This flat plate surrounds the four rotors of a caged inspection drone and takes its wall bumps. Datum: drone centre, x right, y aft.
- Propellers of 127 mm turn below it, centred at x ±88.5, y ±81; their air must pass.
- At each centre, four M3 motor screws on a 16 mm circle, 45° off the arm's radial line, clamp it onto the arm.
- M3 cover screws: ±42/−98, ±31/0, ±9.5/74.
- A 2 mm deck lies in the same plane, inside it.
- Ahead of the deck, the camera and its drive take the room between x ±40.5 inside the drone's nose.
- Eight upright 2 mm ribs cross it radially, in each quarter at radius 191.5 mm, 27.5° from x, and 186 mm, 56.7°.
- Four lamp feet, in pairs above and below the plate, bend at ±120.5/−141.5, turned 33° to face outward; each pair shares two M2.5 screws 8.4 mm apart, 18 mm inboard, and needs air behind it.
- Bumps: 710 N inward on each of two ribs, or 1,050 N on a corner.
- Wet, dusty air; 150 a year.

The deck shares its plane and the cover's screws clamp both, so the plate is 2 mm thick. Bumps push it edge on, which suits a thin sheet of strong metal: 7075-T6, routed in one piece, so that no joint interrupts the rings.

Each propeller gets an opening of about 72 mm radius, drawn out toward the waist. The strips between are mostly 5.5 to 7 mm wide to save weight, and an 8 mm spoke ties each motor seat to its outer corner.

At a rib the plate keeps a 7.5 mm web behind a 2.1 mm open slot. The rib bears there on 2 x 2 mm, so 710 N give 178 MPa. The slot's end has relief at both corners, since a round cutter can't leave them square. Other inside corners get radii of 1.5 mm or more where there is room.

The lamp seats have a 12 x 7 mm air slot. The strips are the weak spot: I estimate 495 MPa in a square bump, against a yield of 500, and want that tested.

CAD program (FreeCAD, mm):

```python
"""Guard plate. Guard plate, a wear part: four rings with their links and spokes. It lies round the deck and lifts off the frame."""

import math
import FreeCAD as App
import Part
from FreeCAD import Vector

PLATE = 2
CLEAR = {2: 2.2, 2.5: 2.7, 3: 3.2, 4: 4.3}  # close clearance holes
QUARTERS = [(1, -1), (1, 1), (-1, 1), (-1, -1)]
MOTOR_X, MOTOR_Y = 88.5, 81
ARM_LENGTH, ARM_ANGLE = math.hypot(MOTOR_X, MOTOR_Y), math.degrees(math.atan2(MOTOR_Y, MOTOR_X))
MOTOR_SEAT_R = 12.5
MOTOR_PCD = 16  # standard 2207 base, sold as "16 x 16": four M3 on a 16 mm circle, opposite holes 16 apart
NODES = [(191.5, 27.5), (186, 56.7)]
STRIP = 5.5
SPOKE = 8
FILLET_R = 1.5
RING_X, RING_Y, RING_R, RING_SWEEP = 89, 79, 72, [(62, 61), (170, 29)]  # the inner edge, and its two arcs toward the waist
BUMPER_R, BUMPER_SHIFT = 76.5, 2.8  # a ring's outer edge, where it carries the ribs
SIDE_LINK_X = 169
REAR_LINK_Y = 151.5
REAR_LINK_HALF = 71
PLAY = 0.1
INSIDE_R = 0.95
GUARD_WEB = (-10.5, -3)
GUARD_CHEEK = (3, 4.5)
NODE_TAPER = 18
ELBOW_R = 12
GAP = 0.3
HALF = 48.5
CHIN_SIDE = 40.5  # half the width kept free in the nose for the camera and its drive
NOSE_SCREW, WAIST_SCREW, TAIL_SCREW = (42, -98), (31, 0), (9.5, 74)
SHELL_SCREWS = [(sx * x, y) for sx in (1, -1) for x, y in (NOSE_SCREW, TAIL_SCREW, WAIST_SCREW)]
DECK_FRONT, DECK_HALF, FINGER_END, TAB = -111, HALF - 2.2, -138, 8.6
LAMP_FOOT = (120.5, -141.5)
LAMP_ANGLE = 33
LAMP_SHEET = 1.5
LAMP_BEND = 1.5
LAMP_PLATE = (34, 19)
LAMP_SCREW, LAMP_HEEL, LAMP_WINDOW = (4.2, 18), (8, 22), (12, 7, 8.5)  # half width and depth of the foot's end; width, depth and middle of its air way


def polar(radius, angle):
    return Vector(radius * math.cos(math.radians(angle)), radius * math.sin(math.radians(angle)), 0)


def heading(sx, sy, angle):
    """An angle of the rear right quarter, mirrored into another quarter."""
    return sy * (angle if sx > 0 else 180 - angle)


def outward(radius, angle):
    """A place at a radius and an angle, with x outward."""
    return App.Placement(polar(radius, angle), App.Rotation(Vector(0, 0, 1), angle))


def on_arm(sx, sy, along):
    """A place on an arm, with x outward along it."""
    return outward(along, heading(sx, sy, ARM_ANGLE))


def node_places():
    """The eight crossings of the ribs with a plate, with x outward."""
    return [outward(radius, heading(sx, sy, angle)) for sx, sy in QUARTERS for radius, angle in NODES]


def lamp_place(sx):
    """Under the middle of a lamp bracket's bend, with y toward the motor."""
    return App.Placement(Vector(sx * LAMP_FOOT[0], LAMP_FOOT[1], 0), App.Rotation(Vector(0, 0, 1), sx * LAMP_ANGLE))


def flat(edges):
    """A piece of plate from its outline, half above and half below XY."""
    face = Part.Face(Part.Wire(edges))
    face.translate(Vector(0, 0, -PLATE / 2))
    return face.extrude(Vector(0, 0, PLATE))


def disc(radius, x=0, y=0):
    return Part.makeCylinder(radius, PLATE, Vector(x, y, -PLATE / 2))


def bar(left, right, front, rear):
    return Part.makeBox(right - left, rear - front, PLATE, Vector(left, front, -PLATE / 2))


def bow(centre, start, end):
    """The shorter arc round a centre."""
    middle = (start - centre + end - centre).normalize() * start.distanceToPoint(centre)
    return Part.Arc(start, centre + middle, end).toShape()


def rounded(*corners):
    """A flat piece from corners (x, y) or (x, y, radius)."""
    points = [Vector(corner[0], corner[1], 0) for corner in corners]
    stops = []
    for k, (x, y, *radius) in enumerate(corners):
        point = points[k]
        if not radius:
            stops.append((None, point, point))
            continue
        back = (points[k - 1] - point).normalize()
        ahead = (points[(k + 1) % len(points)] - point).normalize()
        half = back.getAngle(ahead) / 2
        reach = radius[0] / math.tan(half)
        centre = point + (back + ahead).normalize() * (radius[0] / math.sin(half))
        stops.append((centre, point + back * reach, point + ahead * reach))
    edges = []
    for k, (centre, start, end) in enumerate(stops):
        edges.append(Part.makeLine(stops[k - 1][2], start))
        if centre:
            edges.append(bow(centre, start, end))
    return flat(edges)


def uprights(solid):
    """The edges through the plate's thickness."""
    return [edge for edge in solid.Edges if edge.BoundBox.ZLength > PLATE / 2]


def inside_corners(solid):
    """The upright edges in the inside corners that have room for a fillet."""
    top = [face for face in solid.Faces if face.BoundBox.ZMin > 0][0]
    corners = []
    for upright in uprights(solid):
        middle = upright.CenterOfMass
        corner = Vector(middle.x, middle.y, PLATE / 2)
        way, lengths = Vector(0, 0, 0), []
        for edge in top.Edges:
            first, last = edge.ParameterRange
            step = (last - first) / 1000
            for end, beside in (first, first + step), (last, last - step):
                point = edge.valueAt(end)
                if point.distanceToPoint(corner) < 0.001:
                    way = way + (edge.valueAt(beside) - point).normalize()
                    lengths.append(edge.Length)
        if way.Length > 0.1 and min(lengths) > FILLET_R:
            if not solid.isInside(middle + way.normalize() * 0.1, 1e-6, True):
                corners.append(upright)
    return corners


MOTOR_HOLES = [polar(MOTOR_PCD / 2, 45 + 90 * k) for k in range(4)]
(SIDE_R, SIDE_SWEEP), (LOW_R, LOW_SWEEP) = RING_SWEEP
SIDE_CENTRE = Vector(RING_X + RING_R - SIDE_R, RING_Y, 0)
LOW_CENTRE = SIDE_CENTRE + polar(SIDE_R - LOW_R, -SIDE_SWEEP)


def slot(width):
    """A square-ended slot along +x, with the cutter's relief at both sides of its end."""
    half = (width + PLAY) / 2
    a, b, c, d, e, f = [Vector(x, y, 0) for x, y in (
        (0, -half), (0, half), (2 * INSIDE_R, half), (14, half), (14, -half), (2 * INSIDE_R, -half))]
    return flat([
        Part.makeLine(a, b),
        Part.Arc(b, Vector(INSIDE_R, half + INSIDE_R, 0), c).toShape(),
        Part.makeLine(c, d),
        Part.makeLine(d, e),
        Part.makeLine(e, f),
        Part.Arc(f, Vector(INSIDE_R, -half - INSIDE_R, 0), a).toShape(),
    ])


def rotor_window(more):
    """The opening round the rear right propeller, grown by more."""
    start = Vector(RING_X - RING_R - more, RING_Y, 0)
    top = Vector(RING_X, RING_Y + RING_R + more, 0)
    side = Vector(RING_X + RING_R + more, RING_Y, 0)
    bend = SIDE_CENTRE + polar(SIDE_R + more, -SIDE_SWEEP)
    low = LOW_CENTRE + polar(LOW_R + more, -SIDE_SWEEP - LOW_SWEEP)
    corner = Vector(start.x, low.y, 0)
    return flat([
        Part.Arc(start, top, side).toShape(),
        bow(SIDE_CENTRE, side, bend),
        bow(LOW_CENTRE, bend, low),
        Part.makeLine(low, corner),
        Part.makeLine(corner, start),
    ])


def waist_window():
    """The opening between the two right rings and their side link, with its rounded corners."""
    side, side_r, low_r = SIDE_LINK_X - STRIP / 2, SIDE_R + STRIP, LOW_R + STRIP
    tip = Vector(LOW_CENTRE.x + math.sqrt((low_r + FILLET_R) ** 2 - LOW_CENTRE.y ** 2), 0, 0)
    x = side - FILLET_R
    top = Vector(x, SIDE_CENTRE.y - math.sqrt((side_r + FILLET_R) ** 2 - (x - SIDE_CENTRE.x) ** 2), 0)
    low = LOW_CENTRE + (tip - LOW_CENTRE) * (low_r / (low_r + FILLET_R))
    bend = SIDE_CENTRE + polar(side_r, -SIDE_SWEEP)
    high = SIDE_CENTRE + (top - SIDE_CENTRE) * (side_r / (side_r + FILLET_R))
    end = Vector(side, top.y, 0)
    rear = [(LOW_CENTRE, low, bend), (SIDE_CENTRE, bend, high), (top, high, end)]
    front = [[Vector(p.x, -p.y, 0) for p in (centre, last, first)] for centre, first, last in reversed(rear)]
    return flat([
        *[bow(*arc) for arc in rear],
        Part.makeLine(end, Vector(end.x, -end.y, 0)),
        *[bow(*arc) for arc in front],
        bow(tip, Vector(low.x, -low.y, 0), low),
    ])


def node_pad(node):
    """What the rear right ring gains at a node: the web and the slot's cheeks, which taper off along the ring."""
    centre, (reach, half) = Vector(RING_X, RING_Y, 0), GUARD_CHEEK
    bearing = math.degrees(math.atan2(node.Base.y - RING_Y, node.Base.x - RING_X))
    ends = [node.inverse().multVec(centre + polar(RING_R + STRIP / 2, bearing + way * NODE_TAPER)) for way in (-1, 1)]
    first, last = [(end.x, end.y) for end in ends]
    pad = rounded(first, (reach, -half, 1.5), (reach, half, 1.5), last, (GUARD_WEB[0], 4, 2), (GUARD_WEB[0], -4, 2))
    return pad.transformed(node.toMatrix())


def guard_tabs():
    """The guard's ends under the shell's screws"""
    half = TAB / 2
    (x, y), (waist, _), (_, tail) = NOSE_SCREW, WAIST_SCREW, TAIL_SCREW
    boxes = [(x - half, x + half, DECK_FRONT, y + half), (waist - half, waist + half, -half, half)]
    boxes += [(-right, -left, front, rear) for left, right, front, rear in boxes]
    boxes.append((RING_R - RING_X, RING_X - RING_R, tail - half, tail + half))
    return [rounded((left, front, 2), (right, front, 2), (right, rear, 2), (left, rear, 2)) for left, right, front, rear in boxes]


def lamp_pad():
    """The seat of a lamp's foot on the guard, between the ring and the spoke"""
    half, toe, (heel, depth) = LAMP_PLATE[0] / 2, LAMP_BEND + LAMP_SHEET, LAMP_HEEL
    return rounded((-half, -toe), (half + SPOKE / 2, -toe), (half, depth), (-heel, depth, 4), (-half, LAMP_SHEET, 4))


def lamp_holes():
    """Two screw holes, and a way for the propeller's air past the backs of both lamps."""
    width, depth, middle = LAMP_WINDOW
    reach, front, rear = (width - depth) / 2, middle - depth / 2, middle + depth / 2
    a, b, c, d = Vector(-reach, front, 0), Vector(reach, front, 0), Vector(reach, rear, 0), Vector(-reach, rear, 0)
    window = flat([
        Part.makeLine(a, b),
        Part.Arc(b, Vector(width / 2, middle, 0), c).toShape(),
        Part.makeLine(c, d),
        Part.Arc(d, Vector(-width / 2, middle, 0), a).toShape(),
    ])
    x, y = LAMP_SCREW
    return [window, disc(CLEAR[2.5] / 2, x, y), disc(CLEAR[2.5] / 2, -x, y)]


link, inner = SIDE_LINK_X + STRIP / 2, CHIN_SIDE + GAP

# the rear right ring, with the waist still closed
bumper = Vector(RING_X, RING_Y, 0) + polar(BUMPER_SHIFT, ARM_ANGLE)
quarter = rotor_window(STRIP).multiFuse([disc(BUMPER_R, bumper.x, bumper.y), bar(50, link, 0, RING_Y + SPOKE)])
quarter = quarter.cut(rotor_window(0))
seat = disc(MOTOR_SEAT_R).fuse(bar(0, RING_R + 1, -SPOKE / 2, SPOKE / 2))
seat = seat.transformed(on_arm(1, 1, ARM_LENGTH).toMatrix())
quarter = quarter.multiFuse([seat, *[node_pad(node) for node in node_places()[2:4]]])
quarter = quarter.cut(bar(0, WAIST_SCREW[0], -TAIL_SCREW[1], TAIL_SCREW[1]))

# the right half
right = quarter.fuse(quarter.mirror(Vector(0, 0, 0), Vector(0, 1, 0))).removeSplitter()
right = right.cut(bar(0, inner, -TAB - REAR_LINK_Y, -TAB))
right = right.multiFuse([
    rounded((inner, NOSE_SCREW[1]), (inner, FINGER_END + 4), (DECK_HALF, FINGER_END), (DECK_HALF, NOSE_SCREW[1])),
    bar(0, REAR_LINK_HALF, REAR_LINK_Y - STRIP / 2, REAR_LINK_Y + STRIP / 2),
    lamp_pad().transformed(lamp_place(1).toMatrix()),
]).removeSplitter()

# both halves and the tabs, with their fillets
guard = right.multiFuse([right.mirror(Vector(0, 0, 0), Vector(1, 0, 0)), *guard_tabs()]).removeSplitter().Solids[0]
elbows = []
for sx in 1, -1:
    near = Vector(sx * DECK_HALF, FINGER_END + 1, 0)
    elbows.append(min(uprights(guard), key=lambda edge: edge.CenterOfMass.distanceToPoint(near)))
guard = guard.makeFillet(ELBOW_R, elbows).Solids[0]
guard = guard.makeFillet(FILLET_R, inside_corners(guard)).Solids[0]

# the waist openings, slots and holes
waist = waist_window()
openings = [waist, waist.mirror(Vector(0, 0, 0), Vector(1, 0, 0))]
for node in node_places():
    place = node * App.Placement(Vector(GUARD_WEB[1], 0, 0), App.Rotation())
    openings.append(slot(PLATE).transformed(place.toMatrix()))
for sx in 1, -1:
    openings += [hole.transformed(lamp_place(sx).toMatrix()) for hole in lamp_holes()]
for sx, sy in QUARTERS:
    for hole in MOTOR_HOLES:
        point = on_arm(sx, sy, ARM_LENGTH).multVec(hole)
        openings.append(disc(CLEAR[3] / 2, point.x, point.y))
openings += [disc(CLEAR[3] / 2, x, y) for x, y in SHELL_SCREWS]

result = guard.cut(openings)
Part.show(result)
```
